- Keeps a 17 g motor in its open socket against knocks, and can be taken off by hand.
- Datum: the motor's rear face and its long axis, in mm.
- The rear face carries a round boss, 10 across and 2.2 long.
- The motor is 15.1 across its flat sides, and its rear edge is rounded by 2.5. The socket ends 13.2 ahead of the datum.
- The socket's two outer faces lie 8.7 either side of the axis.
- Each has a hooked lug, 5 wide and 2.2 high. Its catching face is 18.5 ahead of the datum. The hook overhangs 1.4 forward, with 1.2 of room beneath, and is 4.0 long in all.
- Solder tags lie on one flat side of the motor; their soldering points are 5.6 above and below the axis.
- Indoor use; 200,000 a year; moulds may have two slides.

This part has to stretch over two hooks and then keep pulling, so I choose TPU, moulded as a U 0.9 mm thick.

From the motor's rear face to a lug is 18.5 mm. The free strap measures 17.9 mm there, 0.6 mm less, and so presses the motor home. It does this by bending, not by stretching: its corners stand clear of the motor's rounded edges. From a lug to the middle of the closed end its inside is 25.16 mm long, while the tight way round the socket and motor is only 25.04 mm. The push is therefore light, roughly 1 N an arm, though well above the motor's weight of 0.17 N. A hard knock can shift the motor back by about 0.1 mm before the arms draw tight and begin to stretch, but it stays in its socket. Arms 1 mm shorter would keep a true stretch of 0.9 mm, or 3.6 %, if a firmer pull is wanted.

The closed end widens into a 16.6 mm ring with a 10.2 mm hole, which drops over the motor's boss and stops the strap sliding sideways. The arms are 8.4 mm wide, which leaves the soldering points free above and below.

Each arm ends in an eye 11.2 mm wide with a window of 4 × 6 mm. That lets the 4 mm hook through, and the wider end keeps material beside the window. The 0.9 mm thickness fits the 1.2 mm under the hook. Two slides form the eyes, and the arms open slightly for draft.

CAD program (build123d, mm):

```python
"""Strap. x runs along the motor's axis towards its rear face, the brief's datum, which is at x = 50.7; y is upright."""

import math
from build123d import *

DRAFT = 0.6
SLOPE = math.tan(math.radians(DRAFT))
UNDER = (Align.CENTER, Align.CENTER, Align.MAX)
BOX_FRONT = 25.7
BOX_H = 22.4
LUG_X = 32.2
MOTOR_L = 25
STRAP_T, STRAP_W, STRAP_R, STRAP_INSIDE, RING_D, RING_HOLE = 0.9, 8.4, 3.2, 8.6, 16.6, 10.2
EYE_FROM, EYE_TO, EYE_W, WINDOW_L, WINDOW_W = 29.7, 38, 11.2, 4, 6
STRAP_STRETCH, EYE_STRETCH = 0.35, 0.25  # it is that much short at the motor and at the lugs, and so pulls the motor home
STRAP_END = BOX_FRONT + MOTOR_L + STRAP_T - STRAP_STRETCH


def strap_section(thickness):
    """The strap's U, seen from above, filled in from the given distance outside its inner face."""
    end, half = STRAP_END - STRAP_T + thickness, STRAP_INSIDE + thickness
    spread = (end - EYE_FROM) * SLOPE
    with BuildSketch(Plane.XZ) as s:
        Polygon((EYE_FROM, -half - spread), (end, -half), (end, half), (EYE_FROM, half + spread), align=None)
        fillet(s.vertices().group_by(Axis.X)[-1], STRAP_R + thickness)
    return s.sketch


end = STRAP_END
with BuildPart() as p:
    with BuildSketch() as side:
        spread = (end - EYE_TO) * SLOPE
        Polygon((end, -STRAP_W / 2), (end, STRAP_W / 2), (EYE_TO, STRAP_W / 2 + spread), (EYE_TO, EYE_W / 2), (EYE_FROM, EYE_W / 2 + spread),
                (EYE_FROM, -EYE_W / 2 - spread), (EYE_TO, -EYE_W / 2), (EYE_TO, -STRAP_W / 2 - spread), align=None)
        fillet(side.vertices().group_by(Axis.X)[0], 1.5)
    extrude(amount=BOX_H / 2, both=True)
    with BuildSketch(Plane.YZ.offset(end)):
        Circle(RING_D / 2)
    extrude(amount=-2 * STRAP_R)
    extrude(strap_section(STRAP_T), BOX_H / 2, both=True, mode=Mode.INTERSECT)
    extrude(strap_section(0), BOX_H / 2, both=True, mode=Mode.SUBTRACT)
    with Locations(Plane.YZ.offset(end)):
        Cylinder(RING_HOLE / 2, 2 * STRAP_T, align=UNDER, mode=Mode.SUBTRACT)
    with Locations((LUG_X + EYE_STRETCH + WINDOW_L / 2, 0)):
        Box(WINDOW_L, WINDOW_W, BOX_H, mode=Mode.SUBTRACT)

result = p.part
```
